Two neighbouring 21700 cells have to be linked to the copper conductor that runs between them, in a dry battery pack. Design the link; we use 400,000 a year.

Take the middle of the conductor's face as datum, with X toward the cells. The conductor is 0.3 mm nickel-plated copper and reaches X ±5.35 mm; at one of the four places in a pack, one edge is hollowed back to 4.35 mm. At least 7.5 mm of its length is free for the joint, which is permanent. The cell centres are at X ±11.85 mm, their ends level with the link's outer face but up to 0.2 mm further away on some cells.

Each cell gives 6.25 A. It is resistance-welded by two electrodes pressing from the conductor's side, with tips 1.5 mm across, their centres 4 mm apart at right angles to X and the cell's centre midway. The link may be 0.3 mm thick at most, with no burr toward the cells.

Resistance welding wants a metal that heats under the tips, so the link is half-hard Nickel 200 strip, 0.15 mm thick. At 0.3 mm it would fit, but bending stress over a low cell would double.

The strip is 30.5 x 7.5 mm and runs 3.4 mm past each cell centre. A 0.6 mm slot in each end makes two fingers, one per electrode, and forces the pulse toward the cell instead of straight across the nickel. The slot stops at X 5.35 mm, the conductor's normal edge, in a 1.3 mm round root that spreads the bending stress. A 1.1 mm eye marks the cell's centre and still leaves 0.7 mm of nickel inside each tip.

A progressive die stamps it flat, with all the burr on the conductor's side. Eight laser spots, in two rows of four, then join it to the copper and leave the sunken rings on its face. Fatigue of fingers welded to low cells is still to be tested.

The model, in OpenSCAD:

```openscad
// Cell tab.

$fn = 96;

CELL_PITCH = 23.7;
HALF_PITCH = CELL_PITCH / 2;
FINGER_FREE = 6.5;  // from a cell's centre to the copper
ARM_W = CELL_PITCH - 2 * FINGER_FREE;
TAB_T = 0.15;
TAB_L = 30.5;
TAB_W = 7.5;
TAB_R = 2;
SLOT_W = 0.6;  // sends the welding current through the cell's terminal
SLOT_R = 0.4;
ROOT_D = 1.3;
ROOT_X = (ARM_W + ROOT_D) / 2;  // the slot ends at the copper's edge
EYE_D = 1.1;  // over the cell's centre
EYE_BLEND_R = 1;
WELD_GRID = [2.3, 5, 4, 2];  // pitch along and across, count along and across
WELD_D = 1.2;
WELD_CORE_D = 0.5;  // the laser runs round this and leaves a sunken ring
WELD_SINK = 0.04;
eps = 0.01;

// Slot along +x, with its round root and the eye blended into its sides
module slot() {
    translate([ROOT_X, 0])
        circle(d = ROOT_D);
    offset(r = -EYE_BLEND_R) offset(delta = EYE_BLEND_R) {
        translate([ROOT_X, -SLOT_W / 2])
            square([TAB_L / 2, SLOT_W]);
        translate([HALF_PITCH, 0])
            circle(d = EYE_D);
    }
}

module blank() {
    // Rounds the slots' corners at the roots and at the tab's ends
    offset(r = SLOT_R) offset(delta = -SLOT_R)
        difference() {
            offset(r = TAB_R)
                square([TAB_L - 2 * TAB_R, TAB_W - 2 * TAB_R], center = true);
            for (a = [0, 180])
                rotate(a)
                    slot();
        }
}

// Sunken ring with sloping sides, its floor at z = 0
module weld_ring() {
    rotate_extrude()
        polygon([
            [WELD_CORE_D / 2 + WELD_SINK, 0],
            [WELD_D / 2 - WELD_SINK, 0],
            [WELD_D / 2 + eps, WELD_SINK + eps],
            [WELD_CORE_D / 2 - eps, WELD_SINK + eps]
        ]);
}

difference() {
    linear_extrude(TAB_T)
        blank();
    // The tab is stamped plain, and gets these marks when it is welded to the plate
    for (i = [0 : WELD_GRID[2] - 1], j = [0 : WELD_GRID[3] - 1])
        translate([
            (i - (WELD_GRID[2] - 1) / 2) * WELD_GRID[0],
            (j - (WELD_GRID[3] - 1) / 2) * WELD_GRID[1],
            TAB_T - WELD_SINK
        ])
            weld_ring();
}
```
